An airplane's centre box has two side walls and a floor. This cross frame ties them together at the front end, in the stream of air that cools the motor. Heights are from the floor's top face.

Requirements:
- It stands on the floor, between walls whose inner faces are 40 mm either side of centre.
- Each wall is 2 mm thick, with a slot 2.2 mm wide from 9.9 to 24.1 mm high.
- Battery leads cross above it; stay below 45 mm.
- Signal leads pass through it 29 mm either side of centre, 14 to 25 mm up, with plugs of 8 x 3.4 mm.
- The air leaves the aircraft through 650 mm² further aft and must not be throttled here.
- It stiffens the floor's front edge, which brings it half of a 14 N payload load: 7 N at mid-span.
- Glued assembly, 10,000 a year, no dedicated tooling.

The frame must tie three plates together yet stay mostly open, so it is a flat ring, laser cut from 2 mm birch plywood. No tool is needed, and the thickness suits the walls' slots.

It is 80 mm wide and 38 mm high, which leaves 7 mm below the battery leads. A tab 14 mm high on each side enters the wall and sets the frame square while the glue dries.

The rim is 6 mm all round. If its lower rail carried the 7 N alone over 80 mm, the moment would be 140 N mm on a section modulus of 12 mm³, or 12 MPa. That is low for birch plywood, and the glued floor helps.

What remains is a window of 68 x 26 mm with 5 mm corners, about 1,750 mm². This is 2.7 times the air's outlet, and it reaches 34 mm from the centre, beyond the signal leads.

The part in FreeCAD (millimetres):

```python
"""Front former, lying flat on z = 0. Heights run along y, and the floor's top face is at y = 90."""

import FreeCAD as App
import Part
from FreeCAD import Vector

PLY = 2  # birch plywood
BOX_X = 40
FLOOR_Z = 88
FORMER_TOP = 122
FORMER_TAB = (100, 114)
FORMER_RIM = 6


def slab(u0, u1, v0, v1, radius=0):
    box = Part.makeBox(u1 - u0, v1 - v0, PLY, Vector(u0, v0, 0))
    if radius:
        corners = [e for e in box.Edges if e.BoundBox.ZLength > PLY / 2]
        box = box.makeFillet(radius, corners)
    return box


top = FORMER_TOP + FORMER_RIM

plate = slab(-BOX_X, BOX_X, FLOOR_Z + PLY, top)
plate = plate.fuse(slab(-BOX_X - PLY, BOX_X + PLY, *FORMER_TAB))
plate = plate.cut(slab(FORMER_RIM - BOX_X, BOX_X - FORMER_RIM, FLOOR_Z + PLY + FORMER_RIM, top - FORMER_RIM, 5))

result = plate.removeSplitter()
Part.show(result)
```
